This is the last gear of a robot's shoulder gearbox, and it carries the arm link directly. Each robot has two, so 3,000 a year.

Measure from the face where the link bolts on. The link has twelve M10 threads on a 74 mm circle, a 20 mm centre pin and a hole for a 12 mm drive pin, 21 mm off centre and midway between two threads. The drive pin is pressed into your gear. Fitters reach the screws only from the far end.

- Lip seal 110 × 130 × 12: 6 to 18 mm.
- Taper roller bearings 110 × 150 × 25: 19 to 44 mm and 107 to 132 mm.
- Pinion, 12 teeth, module 2, shift +0.4: 139 mm off axis, 44 to 86 mm.
- A wheel on the pinion's shaft: 88 to 103 mm, reaching in to 66 mm from the axis.
- Rubber end cap 95 × 10, pressed into your gear's bore to keep the oil from the screws: 120 to 130 mm.

The gear runs in oil. Torque is 730 N·m rated, 1,600 N·m peak.

Gear and hollow shaft are one forging in 16MnCr5. A separate shaft would need a joint for 1,600 N·m, and that joint could work loose.

The pinion calls for 127 teeth with shift -0.4. They are 38 mm wide and carry 12.6 kN at peak. The web is forged down to 12 mm.

Both bearing seats are ground to 110.04 mm, and the seal runs on the same diameter. Between them the sleeve is 122 mm, which gives the bearings a shoulder and stays 5 mm clear of the passing wheel.

The link end is pushed through the lip seal. A 0.5 mm chamfer would leave it 109 mm across, which can catch the lip and fold it over, so this end has a smooth lead-in 2.75 mm deep and 5 mm long, down to 104.5 mm. It ends 1 mm short of the seal.

At the link end a 24 mm floor takes the screws. The 95 mm bore behind it lets M10 heads on the 74 mm circle pass, since they span 90 mm. Twelve screws at about 34 kN hold 12 × 34 × 0.12 × 0.037 m = 1.8 kN·m by friction, so the pins only locate. The teeth are hobbed, case-hardened and ground.

The model, in CadQuery:

```python
"""Output gear. z runs outward from the robot's middle, so the face where the link bolts on lies at z = 92."""

import math
import cadquery as cq

EDGE = 0.5
TIGHT = 0.02
CLEAR = {10: 11}
PRESSURE_ANGLE, SHIFT = 20, 0.4
FINE_BACKLASH = 0.01
MODULE, TOOTH_COUNT, TOOTH_SHIFT, TEETH_LOW, TEETH_HIGH = 2, 127, -SHIFT, 138, 176


def polar(r, angle):
    return r * math.cos(math.radians(angle)), r * math.sin(math.radians(angle))


def bolt_circle(d, count, start=0):
    return [polar(d / 2, start + 360 * k / count) for k in range(count)]


BEARING_BORE, BEARING_WIDTH = 110, 25  # ISO 355
JOURNAL = BEARING_BORE + 2 * TIGHT

HUB_Z = 92
INNER_BEARING_Z = 111
OUTER_BEARING_Z = 199
OUTPUT_SCREWS, CENTRE_PIN_D, OUTPUT_BORE, OUTPUT_WEB_Z, OUTPUT_SHOULDER = bolt_circle(74, 12, 15), 20, 95, 116, 122
DRIVE_PIN_AT = (21, 0)
DRIVE_PIN_D = 12
GEAR_RIM, GEAR_WEB, FORGE_DRAFT = 15, 12, 7
SEAL_LEAD = (2.75, 5)  # depth and length of the smooth cone that leads the link end through the seal's lip

TIP = MODULE * (TOOTH_COUNT + 2 + 2 * TOOTH_SHIFT)
ROOT = TIP - 4.5 * MODULE
OUTPUT_END = OUTER_BEARING_Z + BEARING_WIDTH - 1


def tooth_angle(r):
    """Half the angle that an involute tooth spans at radius r, in degrees."""
    alpha = math.radians(PRESSURE_ANGLE)
    there = math.acos(min(1, MODULE * TOOTH_COUNT / 2 * math.cos(alpha) / r))
    return math.degrees(
        (math.pi / 2 + 2 * TOOTH_SHIFT * math.tan(alpha) - FINE_BACKLASH) / TOOTH_COUNT
        + math.tan(alpha) - alpha - math.tan(there) + there
    )


def tooth_ring():
    """The involute teeth of a spur gear, on a thin ring; a tooth stands on +x."""
    outer, inner = TIP / 2, ROOT / 2
    middle = 0.58 * inner + 0.42 * outer
    foot_angle, middle_angle, tip_angle = tooth_angle(inner), tooth_angle(middle), tooth_angle(outer)
    outline = cq.Workplane("XY", origin=(0, 0, TEETH_LOW)).moveTo(*polar(inner, -foot_angle))
    for k in range(TOOTH_COUNT):
        turn = 360 * k / TOOTH_COUNT
        if k:
            outline = outline.lineTo(*polar(inner, turn - foot_angle))
        outline = (
            outline.threePointArc(polar(middle, turn - middle_angle), polar(outer, turn - tip_angle))
            .lineTo(*polar(outer, turn + tip_angle))
            .threePointArc(polar(middle, turn + middle_angle), polar(inner, turn + foot_angle))
        )
    return outline.close().moveTo(0, 0).circle(inner - 0.1).extrude(TEETH_HIGH - TEETH_LOW)


def web_hollow(side, over=1):
    """The forged hollow on one side of a large gear's web."""
    inner, outer, middle = OUTPUT_SHOULDER / 2 + 8, TIP / 2 - GEAR_RIM, (TEETH_LOW + TEETH_HIGH) / 2
    depth = (TEETH_HIGH - TEETH_LOW - GEAR_WEB) / 2 + over
    lean = depth * math.tan(math.radians(FORGE_DRAFT))
    floor, mouth = middle + side * GEAR_WEB / 2, middle + side * (GEAR_WEB / 2 + depth)
    section = (
        cq.Sketch()
        .polygon([(inner, floor), (outer, floor), (outer + lean, mouth), (inner - lean, mouth), (inner, floor)])
        .vertices()
        .fillet(4)
    )
    return cq.Workplane("XZ").placeSketch(section).revolve(360, (0, 0, 0), (0, 1, 0))


seat, (deep, long) = JOURNAL / 2, SEAL_LEAD
shoulder, bore, pin = OUTPUT_SHOULDER / 2, OUTPUT_BORE / 2, CENTRE_PIN_D / 2
rim = ROOT / 2 - 0.1
inner_seat_end = INNER_BEARING_Z + BEARING_WIDTH

piece = (
    cq.Workplane("XZ")
    .polyline([
        (seat - deep, HUB_Z),
        (seat, HUB_Z + long),
        (seat, inner_seat_end),
        (shoulder - EDGE, inner_seat_end),
        (shoulder, inner_seat_end + EDGE),
        (shoulder, TEETH_LOW),
        (rim, TEETH_LOW),
        (rim, TEETH_HIGH),
        (shoulder, TEETH_HIGH),
        (shoulder, OUTER_BEARING_Z - EDGE),
        (shoulder - EDGE, OUTER_BEARING_Z),
        (seat, OUTER_BEARING_Z),
        (seat, OUTPUT_END - EDGE),
        (seat - EDGE, OUTPUT_END),
        (bore + EDGE, OUTPUT_END),
        (bore, OUTPUT_END - EDGE),
        (bore, OUTPUT_WEB_Z),
        (pin + EDGE, OUTPUT_WEB_Z),
        (pin, OUTPUT_WEB_Z - EDGE),
        (pin, HUB_Z + EDGE),
        (pin + EDGE, HUB_Z),
    ])
    .close()
    .revolve(360, (0, 0, 0), (0, 1, 0))
)

for side in (1, -1):
    piece = piece.cut(web_hollow(side, 6))

hub_face = cq.Workplane("XY", origin=(0, 0, HUB_Z))
hole_depth = OUTPUT_WEB_Z + 1 - HUB_Z
piece = piece.cut(hub_face.pushPoints(OUTPUT_SCREWS).circle(CLEAR[10] / 2).extrude(hole_depth))
piece = piece.cut(hub_face.pushPoints([DRIVE_PIN_AT]).circle(DRIVE_PIN_D / 2).extrude(hole_depth))

result = piece.union(tooth_ring())
```
